This part carries everything that turns at 60,000 rpm in a vacuum pump, on a ball bearing below and repelling magnet rings above. Heights count upward from the bearing's lower face.
- Bearing: bore 8, z 0 to 6, clamped from below by an M6 nut.
- Motor magnet: bore 14, z 23 to 47, slid on from below. The fixed motor, 21 inside, ends at z 51.
- Aluminium discs: bore 34, stacked from z 55 to 144. Their bores grow 0.064 at speed and 0.015 more when hot, and must stay tight.
- Four brittle magnet rings, 28 outside, z 124 to 140, with a keeper pressed in above, turn round a fixed post, 21 across, down to z 119.
- Landing pin: 6.03 across, pressed in 10 deep below z 116.
- Oil creeping up must fly off between z 8.2 and 10.5. A fixed lip of bore 13 slides up to z 12.
- Balance is corrected from below.

The discs decide the main diameter. I grind the seat to 34.12: of the 0.12 interference, speed and heat take 0.079 and 0.041 stays. Stainless 303 is turned, then ground on the seats. It is non-magnetic, so it doesn't draw off the rings' field.

A collar, 38 across and 3 thick, sets the height of the stack and clears the motor by 1 mm. Eight M3 holes in its underside, on a radius of 14, take set screws for balancing.

The top is a cup. Its 27.95 bore squeezes the 28 rings, since brittle magnets have to stay in compression. Below them it narrows to 24, which leaves 1.5 mm round the post, and a 6 mm hole in its floor takes the pin.

Above the bearing the shaft widens from 10.5 to a thin edge of 12.4 at z 9.2, then drops to 11. Oil runs out to that edge and is flung off, and the edge still passes the 13 mm lip.

The model, in build123d:

```python
"""Shaft."""

from math import cos, radians, sin, tan
from build123d import *

EDGE = 0.3  # break on turned edges
G18 = 9.73
G14 = 13.16
CORE = {2.5: 2.05, 3: 2.5, 4: 3.3, 5: 4.2, 6: 5, 8: 6.8, G18: 8.8, G14: 11.8}  # tap drills
SHAFT_D = 34
HUB_OUT = 3.5
SHRINK = 0.12
INLET_ROW, UPPER_ROW, LOWER_ROW = (10, 46, 16, 40), (6, 50, 24, 30), (4, 70, 28, 20)  # height, root, blades, slant
INLET_H, UPPER_PITCH, LOWER_PITCH = (row[0] + 2 * HUB_OUT for row in (INLET_ROW, UPPER_ROW, LOWER_ROW))
Z_DRAG_HUB = 83
DRAG_HUB_H = 7
DRAG_BOSS_OUT = 3
Z_LOWER_DISCS = [Z_DRAG_HUB + DRAG_HUB_H + DRAG_BOSS_OUT + k * LOWER_PITCH for k in range(3)]
Z_UPPER_DISCS = [Z_LOWER_DISCS[-1] + LOWER_PITCH + k * UPPER_PITCH for k in range(3)]  # the last is the inlet disc
SLINGER_D = 12.4
Z_SLINGER = 34.2
Z_BEARING = 25
BEARING = (8, 19, 6)
STUD_H = 8
ROTOR_MAGNET, Z_ROTOR_MAGNET = (14, 20, 24), 48
SPIN_RING = (22, 28, 4)
Z_RINGS = 149
Z_CUP = 141
PIN_D = 6
PIN_SEAT = 10
CUP_D = SPIN_RING[1] - 0.05  # keeps the brittle rings in compression at speed
Z_SHAFT_COLLAR, Z_SHAFT_TOP = Z_DRAG_HUB - DRAG_BOSS_OUT - 3, Z_UPPER_DISCS[-1] + INLET_H + 1
BALANCE_HOLES, BALANCE_DEPTH, LOWER_BALANCE_R, UPPER_BALANCE_R = 8, 4, 14, 16.5  # M3 holes for set screws: the lower plane is in this part, the upper in the keeper


def polar(r, angle):
    return r * cos(radians(angle)), r * sin(radians(angle))


def eased(section, edge=EDGE):
    """The section, which runs anticlockwise, with its square outer corners broken."""
    out = []
    for a, b, c in zip(section[-1:] + section, section, section[1:] + section[:1]):
        u, v = (Vector((q[0] - b[0]) / 2, q[1] - b[1]) for q in (a, c))
        if edge and b[0] and len(b) == len(c) == 2 and v.cross(u).Z > 0.99 * u.length * v.length and min(u.length, v.length) > 2.2 * edge:
            out += [(b[0] + 2 * w.X, b[1] + w.Y) for w in (u.normalized() * edge, v.normalized() * edge)]
        else:
            out.append(b)
    return out


def half_section(section, edge=EDGE):
    """A third number in a point is the radius of an arc that ends there."""
    points = eased(section, edge)
    with BuildSketch() as s:
        with BuildLine():
            for a, b in zip(points, points[1:] + points[:1]):
                ends = (a[0] / 2, a[1]), (b[0] / 2, b[1])
                RadiusArc(*ends, -b[2]) if len(b) == 3 else Line(*ends)
        make_face()
    return s.sketch


def turned(section, edge=EDGE):
    with BuildPart() as p:
        revolve(Plane.XZ * half_section(section, edge), Axis.Z)
    return p.part


def drilled(d, depth, tap=0, tap_depth=0):
    """The room of a blind hole with its drill point, from z = 0 downward."""
    mouth = [(d, -tap_depth), (tap, -tap_depth), (tap, 0)] if tap else [(d, 0)]
    return turned([(0, -depth - d / 2 * tan(radians(20))), (d, -depth), *mouth, (0, 0)], 0)


def tapped(d, depth):
    return drilled(CORE[d], depth + d / 2, d, depth)


LOWER_BALANCE, UPPER_BALANCE = ([polar(r, 360 * k / BALANCE_HOLES) for k in range(BALANCE_HOLES)] for r in (LOWER_BALANCE_R, UPPER_BALANCE_R))
FLIP = Rot(180, 0, 0)
SHAFT = [(d, z - Z_BEARING) for d, z in [
    (0, Z_BEARING - STUD_H), (4.6, Z_BEARING - STUD_H), (6, Z_BEARING - STUD_H + 0.7), (6, Z_BEARING - 1.5), (4.6, Z_BEARING - 1.5), (4.6, Z_BEARING + 0.5),
    (BEARING[0], Z_BEARING + 0.5), (BEARING[0], Z_BEARING + BEARING[2]), (10.5, Z_BEARING + BEARING[2]), (SLINGER_D, Z_SLINGER), (SLINGER_D, Z_SLINGER + 0.3),
    (11, Z_SLINGER + 0.3), (11, Z_SLINGER + 3.3), (ROTOR_MAGNET[0] - 0.04, Z_SLINGER + 4.8), (ROTOR_MAGNET[0] - 0.04, Z_ROTOR_MAGNET + ROTOR_MAGNET[2]),
    (19, Z_ROTOR_MAGNET + ROTOR_MAGNET[2]), (19, Z_SHAFT_COLLAR), (SHAFT_D + 4, Z_SHAFT_COLLAR), (SHAFT_D + 4, Z_DRAG_HUB - DRAG_BOSS_OUT), (SHAFT_D + SHRINK, Z_DRAG_HUB - DRAG_BOSS_OUT),
    (SHAFT_D + SHRINK, Z_SHAFT_TOP - 1), (SHAFT_D - 0.6, Z_SHAFT_TOP), (CUP_D, Z_SHAFT_TOP), (CUP_D, Z_RINGS), (24, Z_RINGS), (24, Z_CUP), (0, Z_CUP)]]

with BuildPart() as p:
    add(turned(SHAFT))
    add(Pos(0, 0, Z_CUP - Z_BEARING) * drilled(PIN_D, PIN_SEAT + 2), mode=Mode.SUBTRACT)
    add([Pos(x, y, Z_SHAFT_COLLAR - Z_BEARING) * FLIP * tapped(3, BALANCE_DEPTH) for x, y in LOWER_BALANCE], mode=Mode.SUBTRACT)

result = p.part
```
